Design the spring contact that feeds the fan in a removable dust bin: two per robot, 100,000 a year. Datum is the 2.2 mm screw that holds it, on a seat facing down. The seat ends 5 mm behind the screw. From there the contact is free to move, between ribs 7.4 mm apart. The bin slides in horizontally from behind, along the contact. It carries an oval rivet head 7 mm wide, which stops 20 mm behind the screw with its crown 4.5 mm below the seat. The contact must ride onto that head by itself and press on it with about 1 N. It carries 0.35 A, and 0.7 A before the fan is cut off. A wire is soldered to its front end. Expect dust and several thousand insertions.

Phosphor bronze conducts, solders and springs, and a progressive die turns it out cheaply at 100,000 a year. Nickel plating keeps the touching face clean.

The strip is 7 mm wide and 0.3 mm thick. From the screw it runs flat, falls at 20°, then turns up at 20° for the last 6 mm. That tail lets the rivet slide under from behind. The lowest point lies over the rivet and, when free, hangs 0.9 mm below its crown.

The free length from the seat's edge is about 15.3 mm. Its stiffness is 3 × 110,000 × 0.0158 / 15.3³ = 1.45 N/mm, so it presses with 1.3 N. The bending stress is 6 × 1.3 × 15.3 / (7 × 0.3²) = 190 MPa, well within hard bronze.

The strip reaches 5 mm ahead of the screw's axis, which leaves nearly 3 mm beside the screw's head for the wire.

The model, in build123d:

```python
"""Contact strip. Along x, which points to the rear, its screw hole at the origin. z = 0 is the flat's lower face; the seat lies on its upper face, at z = 0.3."""

from math import cos, radians, sin
from build123d import *

WALL = 2
DRAFT = 0.6
BIG, SMALL = 2.9, 2.2  # tapping screws
CLEAR = {BIG: 3.2, SMALL: 2.5}
LID_Z = 68.3
CARRIER_Z = 76
STRIP_T, STRIP_W, STRIP_RUN, STRIP_ANGLE = 0.3, 7, (5, 6), 20
RIVET_HEAD = 1.2


def discs(d, *places):
    with BuildSketch() as sketch:
        with Locations(*(places or [(0, 0)])):
            Circle(d / 2)
    return sketch.sketch


def polar(r, angle, about=(0, 0)):
    return about[0] + r * cos(radians(angle)), about[1] + r * sin(radians(angle))


def drafted(outlines, z0, z1, draft=None, on=Plane.XY):
    """Prisms that narrow from z0 toward z1. Those up to 3 mm high stay straight."""
    draft = (DRAFT if abs(z1 - z0) > 3.01 else 0) if draft is None else draft
    solids = []
    for face in [f for outline in (outlines if isinstance(outlines, list) else [outlines]) for f in outline.faces()]:
        solid = Solid.extrude(Pos(0, 0, z0) * face, (0, 0, z1 - z0))
        if draft:
            solid = solid.draft([f for f in solid.faces() if abs(f.normal_at().Z) < 0.01], Plane((0, 0, z0), z_dir=(0, 0, z1 - z0)), draft)
        solids.append(on.location * solid)
    return solids


def pad(outlines, z0, z1, draft=None, on=Plane.XY):
    add(drafted(outlines, z0, z1, draft, on))


def pocket(outlines, z0, z1, draft=None, on=Plane.XY):
    add(drafted(outlines, z0, z1, draft, on), mode=Mode.SUBTRACT)


def bore(d, places, z0, z1, on=Plane.XY):
    pocket(discs(d, *places), z0, z1, 0, on)


def folded(start, heading, legs, thickness, radius):
    """The section of a bent strip. Its lower face runs from start; legs: each straight length and the angle that follows, up if positive."""
    lower, upper, at = [], [], start
    up = lambda p, a: polar(thickness, a + 90, p)
    for length, angle in legs:
        end = polar(length, heading, at)
        lower.append(Edge.make_line(at, end))
        upper.append(Edge.make_line(up(at, heading), up(end, heading)))
        at = end
        if angle:
            side, r = (90, radius + thickness) if angle > 0 else (-90, radius)
            arc = [(polar(r, heading - side + angle * k / 2, polar(r, heading + side, end)), heading + angle * k / 2) for k in range(3)]
            lower.append(Edge.make_three_point_arc(*(p for p, _ in arc)))
            upper.append(Edge.make_three_point_arc(*(up(*p) for p in arc)))
            at, heading = arc[-1]
    ends = [Edge.make_line(start, upper[0] @ 0), Edge.make_line(at, up(at, heading))]
    return Sketch([Face(Wire(lower + upper + ends))])


STRIP_BEND_R, STRIP_PRELOAD = 0.6, 0.9
STRIP_FALL = CARRIER_Z - STRIP_T - (LID_Z + WALL + RIVET_HEAD - STRIP_PRELOAD) - (2 * STRIP_BEND_R + STRIP_T) * (1 - cos(radians(STRIP_ANGLE)))
STRIP_LEGS = [(STRIP_RUN[0] + 6, -STRIP_ANGLE), (STRIP_FALL / sin(radians(STRIP_ANGLE)), 2 * STRIP_ANGLE), (STRIP_RUN[1], 0)]

with BuildPart() as strip:
    pad(folded((-STRIP_RUN[0], 0), 0, STRIP_LEGS, STRIP_T, STRIP_BEND_R), -STRIP_W / 2, STRIP_W / 2, 0, Plane.XZ)
    bore(CLEAR[SMALL], [(0, 0)], 0, STRIP_T)

result = strip.part
```
